Four identical contacts, 240,000 a year, carry a servo motor's earth and phases from a cable plug on top to a circuit board that stands across the shaft. The plug takes 1 mm round pins whose tips are 28 mm above the motor's axis. The board has 1.2 mm holes 20.2 mm above the axis, and its near face is 5.95 mm behind the pins' upright line and its far face 6.75 mm. Plastic is moulded round the corner, from 20.2 up to 23.2 mm. The current is 0.9 A steady and 3.2 A at peak, and the contact must stay clean through repeated plugging.

At 3.2 A a 1 mm round section carries 3.2 / 0.785 = 4.1 A/mm², which is modest, so the plug's own pin size serves for the whole length. One bent wire then goes from plug to board with no joint between.

Brass C260 bends cold and conducts well. Gold plating over a layer of nickel, which stops the brass's zinc from spreading into the gold, keeps the contact clean and also solders.

The upright leg is 7.8 mm and the rearward leg 7.25 mm, measured to the corner, so the tail stands 0.5 mm out of the board for the solder. The bend has a 1.4 mm radius on the centre line. It is gentle enough for the wire and ends 1.6 mm below the top of the plastic, which therefore grips a straight length as well as the bend. Both ends have a 0.15 mm chamfer to enter the plug and the board.

CAD program (CadQuery, mm):

```python
"""Power pin.

The origin is the corner where the two legs' centre lines meet, 20.2 mm above the motor's axis. Z is up and X runs rearward to the board.
Names that end in _AT or _END are distances behind the motor's mounting face.
"""

import cadquery as cq

SHEETS = 45
SHEET_T = 0.35
STACK_AT = 9.8
STACK = SHEETS * SHEET_T
STACK_END = STACK_AT + STACK
OUTER_CHEEK_H = 3
PAD_H = 1
RING_BOARD_AT = STACK_END + OUTER_CHEEK_H + PAD_H
RING_BOARD_T = 0.8
TAIL_END = RING_BOARD_AT + RING_BOARD_T + 0.5
POWER_AT = 23.6
POWER_PIN_D = 1
POWER_PIN_TOP = 28
POWER_PIN_RUN = 20.2
POWER_PIN_R = 1.4
PIN_CHAMFER = 0.15


def make_power_pin():
    top, run = POWER_PIN_TOP - POWER_PIN_RUN, TAIL_END - POWER_AT
    path = (
        cq.Workplane("XZ")
        .moveTo(0, top)
        .lineTo(0, POWER_PIN_R)
        .tangentArcPoint((POWER_PIN_R, 0), relative=False)
        .lineTo(run, 0)
    )
    return (
        cq.Workplane("XY")
        .workplane(offset=top)
        .circle(POWER_PIN_D / 2)
        .sweep(path)
        .faces("%PLANE")
        .edges()
        .chamfer(PIN_CHAMFER)
    )


result = make_power_pin()
```
